Each of a quadcopter's four arms is an oval tube, 28 x 10 mm inside and 30 x 12 mm outside, and this part joins it to the frame. Measured from the tube's root end, M2.5 screws cross the tube 8 and 33 mm inside it. Two frame plates, 30 mm apart and centred on the tube, take M3 screws 11 and 27 mm behind it. Three motor leads of 2 mm each must pass from the tube into the frame through a rubber sleeve of 6.4 mm outside diameter. The rotor pushes up with 22 N at up to 306 mm from the tube's end. The joint must not work loose under vibration; 2,000 are needed a year.

The load is 22 × 306 = 6.7 N m, so the joint should use the tube's full depth. An oval tongue 27.8 x 9.8 mm and 39 mm long fills the bore with 0.2 mm left for adhesive, and its end is chamfered 0.8 mm. The M2.5 screws thread into it.

Behind the tube the block becomes a fork, 30 mm high and 30 mm long. Its two 5.5 mm flanges lie against the plates and take the M3 threads, and the 19 mm between them lets the leads out.

A 6 mm bore, 6 mm below centre, carries the leads and grips the sleeve. A second bore above it and a 17 x 14 mm side window lighten the tongue. At the window the stress is still only about 8 MPa, so 6061-T6 is enough. The block is milled on its side and then on end; 2.2 mm fillets in the fork suit the cutter.

The part in FreeCAD (millimetres):

```python
"""Root block. The fork is screwed between the plates; the oval tongue is bonded and screwed into the arm, and the motor leads pass through it."""

import math

import FreeCAD as App
import Part
from FreeCAD import Vector

ARM_H, ARM_W = 30, 12
ARM_SCREWS = (8, 33)                # from each end of the tube
TONGUE_W, TONGUE_L = 9.8, 39        # 0.2 of play in the tube's raw bore
TONGUE_LEAD = 0.8
ROOT_L, ROOT_WEB, ROOT_FLANGE = 30, 5, 5.5  # forked block between the plates
ROOT_SCREWS = (11, 27)              # behind the tube's end
ROOT_TONGUE_H = 27.8                # fills the tube's whole depth
ROOT_WINDOW = (17, 14, 3)           # length, height, corner
ROOT_FILLET = 2.2
ROOT_WIRE_D, ROOT_WIRE_Z = 6, -6    # a second bore above it lightens the tongue


def root_outline(reach=0):
    """Side view of the root block's fork, drawn on to reach: x along the arm, z up."""
    top, inner = ARM_H / 2, ARM_H / 2 - ROOT_FLANGE
    x, z = -ROOT_WEB - ROOT_FILLET, inner - ROOT_FILLET     # centres of the fillets
    d = ROOT_FILLET * math.sqrt(0.5)
    outer = Part.makePolygon([Vector(x, 0, -inner), Vector(-ROOT_L, 0, -inner), Vector(-ROOT_L, 0, -top),
                              Vector(reach, 0, -top), Vector(reach, 0, top), Vector(-ROOT_L, 0, top),
                              Vector(-ROOT_L, 0, inner), Vector(x, 0, inner)])
    web = [
        Part.Arc(Vector(x, 0, inner), Vector(x + d, 0, z + d), Vector(-ROOT_WEB, 0, z)).toShape(),
        Part.makeLine(Vector(-ROOT_WEB, 0, z), Vector(-ROOT_WEB, 0, -z)),
        Part.Arc(Vector(-ROOT_WEB, 0, -z), Vector(x + d, 0, -z - d), Vector(x, 0, -inner)).toShape(),
    ]
    return Part.Face(Part.Wire(outer.Edges + web))


fork = root_outline().translated(Vector(0, -ARM_W / 2, 0)).extrude(Vector(0, ARM_W, 0))

r = TONGUE_W / 2
c = ROOT_TONGUE_H / 2 - r
slot = Part.Wire([
    Part.makeLine(Vector(0, r, -c), Vector(0, r, c)),
    Part.Arc(Vector(0, r, c), Vector(0, 0, c + r), Vector(0, -r, c)).toShape(),
    Part.makeLine(Vector(0, -r, c), Vector(0, -r, -c)),
    Part.Arc(Vector(0, -r, -c), Vector(0, 0, -c - r), Vector(0, r, -c)).toShape(),
])
tongue = Part.Face(slot).extrude(Vector(TONGUE_L, 0, 0))
tongue = tongue.makeChamfer(TONGUE_LEAD, [e for e in tongue.Edges if e.BoundBox.XMin > TONGUE_L - 0.01])

part = fork.fuse(tongue).removeSplitter()

cutters = []
for s in ARM_SCREWS:
    cutters.append(Part.makeCylinder(2.5 / 2, 2 * ARM_W, Vector(s, -ARM_W, 0), Vector(0, 1, 0)))    # M2.5

length, height, corner = ROOT_WINDOW
window = Part.makeBox(length, 2 * ARM_W, height,
                      Vector(sum(ARM_SCREWS) / 2 - length / 2, -ARM_W, -height / 2))
cutters.append(window.makeFillet(corner, [e for e in window.Edges if e.BoundBox.YLength > ARM_W]))

for back in ROOT_SCREWS:
    cutters.append(Part.makeCylinder(3 / 2, ARM_H, Vector(-back, 0, -ARM_H / 2)))      # M3

for z in (ROOT_WIRE_Z, -ROOT_WIRE_Z):
    cutters.append(Part.makeCylinder(ROOT_WIRE_D / 2, 2 * TONGUE_L, Vector(-TONGUE_L, 0, z), Vector(1, 0, 0)))

for cutter in cutters:
    part = part.cut(cutter)

result = part.removeSplitter()
Part.show(result)
```
